Each end of a removable door post is tied to the cabinet's frame by a small bracket that stays behind when the post comes off, and 2,400 of these are used a year. From the frame's front plane and the edge of the opening, the frame offers a seat 20 mm deep; the post is a channel with 45.2 mm of flat width inside, its inner face lies 1.2 mm back, and its M5 stud, with a 6.5 mm collar at the root, points backward 17 mm from the edge and may sit 1.5 mm higher or lower. The stud takes a nut on a 15 mm washer, a 3.5 mm sponge cord has to lie along the front corner under the post's end, and a pull on a latched door brings 75 N forward on the stud.

The bracket turns a seat on the frame into an upright face for the post's stud, so it is a plain L, laser-cut and folded from 2 mm stainless 304 and welded to the frame. The stud's pull bends it with at most 75 N x 17.5 mm; over 44 mm of width the section modulus is 29.3 mm³, so the stress is 45 MPa against a yield of 205 MPa.

At 44 mm wide it sits between the post's bends. The upright leg starts 1.2 mm back, which sets the post flush, and at 28 mm high it supports the whole washer. Its slot is 7 x 10 mm: the collar passes and can move 1.75 mm up or down, more than the 1.5 mm asked for.

The bend's outer radius of 4 mm leaves a groove at the front corner for the sponge cord. The foot is 18.8 mm deep and ends level with its seat.

The part in build123d (millimetres):

```python
"""Post cleat."""

from build123d import *

WALL = 1.2
RETURN = 20
CLEAT_W, CLEAT_H, CLEAT_T, CLEAT_SLOT = 44, 28, 2, 17
CUT = Mode.SUBTRACT


def folded(corners, t, length, plane, radii=None):
    """A bent strip, centred on the plane. The sheet lies left of the corners; inside radii are t unless given."""
    right = [Vector(c) for c in corners]
    normals = [Vector(a.Y - b.Y, b.X - a.X).normalized() for a, b in zip(right, right[1:])]
    left = [p + (m + n) * t / (1 + m.dot(n)) for p, m, n in zip(right, normals[:1] + normals, normals + normals[-1:])]
    with BuildPart() as strip:
        with BuildSketch(plane.offset(-length / 2)) as section:
            Polygon(*right, *left[::-1], align=None)
            for k, r in enumerate(radii or [t] * (len(right) - 2), 1):
                inner, outer = (left, right) if normals[k - 1].cross(normals[k]).Z > 0 else (right, left)
                fillet(section.vertices().sort_by_distance(inner[k])[0], r)
                fillet(section.vertices().sort_by_distance(outer[k])[0], r + t)
        extrude(amount=length, dir=plane.z_dir)
    return strip.part


with BuildPart() as cleat:  # sets the post flush with the frame; the slot takes up the opening's height
    add(folded([(WALL, CLEAT_H), (WALL, 0), (RETURN, 0)], CLEAT_T, CLEAT_W, Plane.YZ))
    with BuildSketch(Plane.XZ), Locations((0, CLEAT_SLOT)):
        SlotOverall(10, 7, rotation=90)
    extrude(amount=-RETURN, mode=CUT)

result = cleat.part
```
